In a robot's mop drive a plastic tube turns the mop's spindle, which slides inside it. This part finishes the tube's upper end. Heights are in mm from that end.
- Tube: about 14.65 outside, 12.6 inside. Two slots, 3.7 wide, run down from its end, so the end is two loose halves.
- Above it a ball bearing, 3 × 7 × 3, sits from 2.5 to 5.5. Its inner ring is 4.28 outside.
- The fixed roof round that bearing is at 2.5, and the bore round the tube's end is 23.4 wide.
- A coil spring inside the tube, 7.4 inside and 8.4 outside, pushes up with at most 4.1 N and must stay central.
- 180 rpm, damp, assembled by pressing straight down.
- Two to a robot: 400,000 a year.

One small piece has to close the tube, seat the spring and run in the bearing. Acetal keeps its size in the damp, and a two-plate injection mould makes the whole shape without slides.

The cap is 18 mm wide. Its skirt reaches 3 mm down over the tube with a 14.58 mm bore, a light press fit. Being outside, it binds the two slotted halves together, which a plug inside would spread.

Within the skirt a stub of 7.1 mm, 1.5 mm long, centres the spring. Above, a 4.2 mm shoulder touches only the bearing's inner ring, and a 3.05 mm journal presses into it with a chamfered tip. The cap's top ends 0.7 mm below the fixed roof, so it turns free. At 4.1 N the spring's push is far too small to matter for the bearing.

The part in CadQuery (millimetres):

```python
"""Tube cap. Seat of the mop's spring, and journal of the upper bearing."""

import math

import cadquery as cq

FINE_DRAFT, LAND = 0.6, 2.9
FINE_CHAMFER = 0.3
PRESS = 0.05
TUBE_D = 15
TUBE_TOP = 66


def narrowing(height, draft):
    """What a drafted face loses in radius over its height."""
    return height * math.tan(math.radians(draft))


bore_r = (TUBE_D - 0.42) / 2
journal_r = (3 + PRESS) / 2
top = TUBE_TOP + 2.5 + LAND

result = (
    cq.Workplane("XZ")
    .polyline(
        [
            # spring's spigot
            (0, TUBE_TOP - 1.5),
            (7.1 / 2 - narrowing(1.5, 5), TUBE_TOP - 1.5),
            (7.1 / 2, TUBE_TOP),
            # seat of the tube
            (bore_r, TUBE_TOP),
            (bore_r, TUBE_TOP - 3 + FINE_CHAMFER),
            (bore_r + FINE_CHAMFER, TUBE_TOP - 3),
            # outside of the cap
            (18 / 2, TUBE_TOP - 3),
            (18 / 2 - narrowing(4.8, FINE_DRAFT), TUBE_TOP + 1.8),
            # shoulder and journal
            (4.2 / 2, TUBE_TOP + 1.8),
            (4.2 / 2, TUBE_TOP + 2.5),
            (journal_r, TUBE_TOP + 2.5),
            (journal_r, top - FINE_CHAMFER),
            (journal_r - FINE_CHAMFER, top),
            (0, top),
        ]
    )
    .close()
    .revolve(360, (0, 0), (0, 1))
)
```
